We need a wall across the front hood's forward end, so that the fan draws its air through the nose and not from the engine bay. Positions are from the centre plane and the ground. The hood is 2 mm sheet, 916 mm wide outside, with its roof at 1,682 mm and sloping shoulders; the nose reaches down to 730 mm. The cooler's core, 640 x 690 mm, starts 25 mm behind the hood's front edge, centred at 1,105 mm. The nose, about 40 kg, is bolted on with M6 at ±432 mm, heights 1,070, 1,270 and 1,470. Two frame studs with M6 threads end at ±426 mm, height 900, and the hood needs 3 mm of adjustment there; shims fill the 10 mm between the wall and the studs, and the screws have washers 25 mm wide and 3 mm thick. A 60 mm air intake with M5 screws 48 mm above and below passes at 365 mm right, height 1,460, and camera leads at the centre, height 1,605. Thirty a year.

The wall guides air and also carries the nose, so it is 4 mm S235, thicker than the hood's sheet. One laser-cut plate follows the hood's inside, is welded to it and reaches down to 730 mm.

The air opening is 620 x 660 mm, centred on the core. Its edges cover the core's rim by 10 mm at the sides and 15 mm above and below. But the plate alone leaves a 21 mm gap behind it, all round. At the core's sides alone that is 2 x 690 x 21 = 29,000 mm2, 7% of the air opening, and the fan would draw warm air from the engine bay through it. So a strip of soft foam, 20 mm wide and 30 mm thick, is pressed into the gap and glued to the plate all round the opening. It goes in once the hood is on, since the hood comes down close past the cooler and would tear it off; for the same reason a new strip goes in whenever the hood has been lifted.

The engine bay is also open to the nose below the plate: between the frame's rails, 652 mm apart, and down to the belly plate, 420 mm high there, that is 652 x 310 = 202,000 mm2, half the air opening. An apron of 4 mm rubber closes it. It is 812 mm wide, to the rails' outer sides and no further, so that it stays clear of the tracks. It laps the plate's front by 24 mm and hangs from nine 4.8 mm blind rivets with 16 mm heads, in 5 mm holes 99 mm apart and 12 mm above the plate's lower edge. It reaches down to the rails, whose tops are at 632 mm, and between them to the belly plate, with 10 mm to spare: 24 + 310 + 10 = 344 mm in all. The belly plate rises towards the front, so it stops the apron's edge when the fan's suction pulls that forward. The apron is riveted on before the hood is lowered, and is slit from below for the battery cables, at ±290 and ±310 mm, up to a height of 670. The model below is the plate with its rivet holes; foam and apron are pieces of their own.

The nose's bolts go into M6 clinch nuts in 8.7 mm holes, since nobody can hold a nut behind the plate. At the studs the holes are 13 mm, so an M6 screw floats 3.5 mm each way; its washer bridges the hole, which its head alone would slip through. The intake gets a 62 mm hole with two tapped M5 holes, and the leads a 40 mm hole for a grommet.

The model, in build123d:

```python
"""Bulkhead. Closes the front hood round the cooler, so that the fan draws through the nose."""

from build123d import *

SIDES = (-1, 1)  # right, left
CUT = Mode.SUBTRACT
CLINCH = {5: (6.4, 8.7, 2), 6: (8.7, 11, 4)}  # clinch nuts: hole, body, height


def paired(*points):
    """The points and their mirror images across the centre line."""
    return [(s * u, v) for u, v in points for s in (SIDES if u else (1,))]


SKIN, SKIN_R = 2, 3  # sheet and inside bend radius
FACE_X, SIDE_X = 362, 458  # half widths of the flat front and of the sides
CHIN_Z = 730
ROOF_Z = 1682
SHOULDER_Z = 1598
SILL_Z = 1005
RIB_T = 4
LOOM_Z = 1605
GROMMET_D = 40
NOSE_BOLTS = paired((432, 1070), (432, 1270), (432, 1470))
TUBE_W = 40
SHIM = 10
FLOAT_HOLE = 13
POST_X = SIDE_X - SKIN - SHIM - TUBE_W / 2
BULKHEAD_STUDS = paired((POST_X, 900))
CRANK_Z = 850
FAN_RISE = 230
INTAKE_AT = (-365, 1460)
INTAKE_D = 60
INTAKE_SCREWS = [(0, -48), (0, 48)]
APRON_RIVETS = paired(*[(99 * k, CHIN_Z + 12) for k in range(5)])  # hold the rubber apron that closes the gap below


def holes(points, d):
    """Cuts round holes in the open sketch."""
    with Locations(*points):
        Circle(d / 2, mode=CUT)


def inset(corners, amounts):
    """The flat convex outline through corners, each edge moved in by its amount."""
    normal = (corners[1] - corners[0]).cross(corners[2] - corners[1]).normalized()
    ways = [(b - a).normalized() for a, b in zip(corners, corners[1:] + corners[:1])]
    moved = []
    for k, corner in enumerate(corners):
        sine = ways[k - 1].cross(ways[k]).dot(normal)
        moved.append(corner + (ways[k] * amounts[k - 1] - ways[k - 1] * amounts[k]) / sine)
    return moved


HOOD_SECTION = [(SIDE_X, SILL_Z), (SIDE_X, SHOULDER_Z), (FACE_X, ROOF_Z), (-FACE_X, ROOF_Z), (-SIDE_X, SHOULDER_Z), (-SIDE_X, SILL_Z)]


def hood_inside(low, margin=0):
    """The hood's inside section down to low, drawn in by margin."""
    corners = inset([Vector(x, low if z == SILL_Z else z) for x, z in HOOD_SECTION], [SKIN + margin] * 5 + [0])
    with BuildSketch(mode=Mode.PRIVATE) as section:
        Polygon(*corners, align=None)
        fillet([v for v in section.vertices() if v.Y > low + 1], SKIN_R + 1)
    return section.sketch


with BuildPart() as bulkhead:
    with BuildSketch(Plane.XZ):
        add(hood_inside(CHIN_Z))
        with Locations((0, CRANK_Z + FAN_RISE + 25)):
            RectangleRounded(620, 660, 20, mode=CUT)  # foam behind its edges seals the plate to the core
        holes(NOSE_BOLTS, CLINCH[6][0])
        holes([(0, LOOM_Z)], GROMMET_D)  # camera leads
        holes(BULKHEAD_STUDS, FLOAT_HOLE)
        holes([INTAKE_AT], INTAKE_D + 2)
        holes([(INTAKE_AT[0] + u, INTAKE_AT[1] + v) for u, v in INTAKE_SCREWS], 5)
        holes(APRON_RIVETS, 5)
    extrude(amount=-RIB_T)

result = bulkhead.part
```
